A vacuum chamber of 2.5 mm stainless sheet, 305 wide and 280 high outside, would buckle inward at its flat sides. Two of these stiffen each side wall.
- They stand upright on the wall, with the faces toward the heater 90 and 210 behind the chamber's front rim.
- The heater is 110 wide, centred 150 behind the rim, and must come straight off the wall.
- The chamber's corners are rounded, R24.5 outside. Ribs on roof and floor, 25 high, end there on 45 degree lines, and the four are to form a closed frame.
- Load: the rear one supports 106 mm of wall at 0.1 MPa, so 10.6 N/mm over 275 mm, or 2.9 kN.
- Insulation begins 39 from the wall.
- Wall temperature up to 135 °C.
- 8,000 a year, four per chamber.

The rib is a beam across the wall. Taken as resting on its ends, it bends with 10.6 x 275² / 8 = 100 N m. I use 25 x 25 x 3 angle with one leg's edge on the wall and the other leg standing off it, where metal works hardest. Together with 50 mm of wall it has a section modulus of about 1.97 cm³, so 51 MPa. A plain 25 x 3 bar would reach about 165.

The outer leg points away from the heater. The other way round it would overhang the heater's edge and trap it.

Both ends are sawn at 45 degrees, 330 long at the back and 280 at the wall. They meet the roof and floor ribs and are welded to them, which carries the frame past the rounded corners, where the rib does not touch the wall.

304 angle is bought as stock, needs only two cuts, and welds to the chamber without a change of metal. Stitch welds suffice, as the wall itself is the seal.

The part in FreeCAD (millimetres):

```python
"""Upright rib."""

import FreeCAD as App
import Part
from FreeCAD import Vector

ROOM_H = 275
WALL = 2.5
HALF_H = ROOM_H / 2 + WALL
RIB = 25
RIB_T = 3


def outline(*points):
    return Part.Face(Part.makePolygon([Vector(*p) for p in points + points[:1]]))


def rib_section(x):
    """Angle with its heel at the origin; the toe toward +z is welded to the wall."""
    return outline((x, 0, 0), (x, RIB, 0), (x, RIB, RIB_T), (x, RIB_T, RIB_T), (x, RIB_T, RIB), (x, 0, RIB))


half = HALF_H

rib = rib_section(-half - RIB).extrude(Vector(2 * (half + RIB), 0, 0))
mitre = outline(
    (-half - RIB, -RIB, 0), (half + RIB, -RIB, 0), (half, -RIB, RIB), (-half, -RIB, RIB)
).extrude(Vector(0, 3 * RIB, 0))

result = rib.common(mitre)
Part.show(result)
```
